Every digit of a powered therapy glove is moved by a small linear actuator, whose rod ends in an eye. This part joins the eye to the digit's mechanism.

- The eye is 6 mm thick with a 4 mm hole.
- It lies between two cheeks, each 1.9 mm thick, with 4 mm holes and 10.2 mm over their outer faces.
- The rod pushes and pulls with up to 43 N while the joint swings through tens of degrees, thousands of times.
- A rental technician must be able to take it out and put it back on site with simple hand tools, and change the actuator.
- It must not catch on skin or clothing, nor rust under disinfectant.

There are ten in a set of two gloves, so 1,200 a year.

Quick removal rules out a pressed or riveted pin, and a screw could work loose in a joint that swings. A headed pin with an E-clip comes out with a screwdriver and goes back without adjustment.

The shank is 3.96 mm thick, a running fit in the 4 mm holes. In double shear 43 N gives 21.5 / 12.3 = 1.7 MPa. On each 1.9 mm cheek the pressure is about 3 MPa.

The head is 6 mm wide and 1.2 mm thick, with a bevelled rim. The groove, 3.2 mm in diameter and 0.7 mm wide, suits a standard DIN 6799 clip. It starts 0.25 mm beyond the cheeks, so the clip never jams. About 1 mm of shank follows to back the clip, with a chamfer that finds the holes.

All of it is turned from bar. At 1,200 a year free-cutting 303 keeps that quick, and it needs no plating.

The model, in CadQuery:

```python
"""Rod pin."""

import cadquery as cq

PIN_D, PIN_HEAD_D, PIN_HEAD_T, PIN_END, CLIP_PLAY = 3.96, 6, 1.2, 2, 0.25
CLIP_GROOVE = 3.2
PLATE_T = 1.9
CHEEK_Z = 3.2
CHEEK_OUT = CHEEK_Z + PLATE_T


def clip_pin_profile(grip):
    """Head on z = 0, shank down, with the groove of a DIN 6799 clip."""
    groove, end = -grip - CLIP_PLAY, -grip - PIN_END
    return [(0, PIN_HEAD_T), (PIN_HEAD_D - 0.8, PIN_HEAD_T), (PIN_HEAD_D, PIN_HEAD_T - 0.4), (PIN_HEAD_D, 0), (PIN_D, 0), (PIN_D, groove), (CLIP_GROOVE, groove),
            (CLIP_GROOVE, groove - 0.7), (PIN_D, groove - 0.7), (PIN_D, end + 0.3), (PIN_D - 0.6, end), (0, end)]


profile = clip_pin_profile(2 * CHEEK_OUT)

result = (
    cq.Workplane("XZ")
    .polyline([(d / 2, z) for d, z in profile])
    .close()
    .revolve(360, (0, 0), (0, 1))
)
```
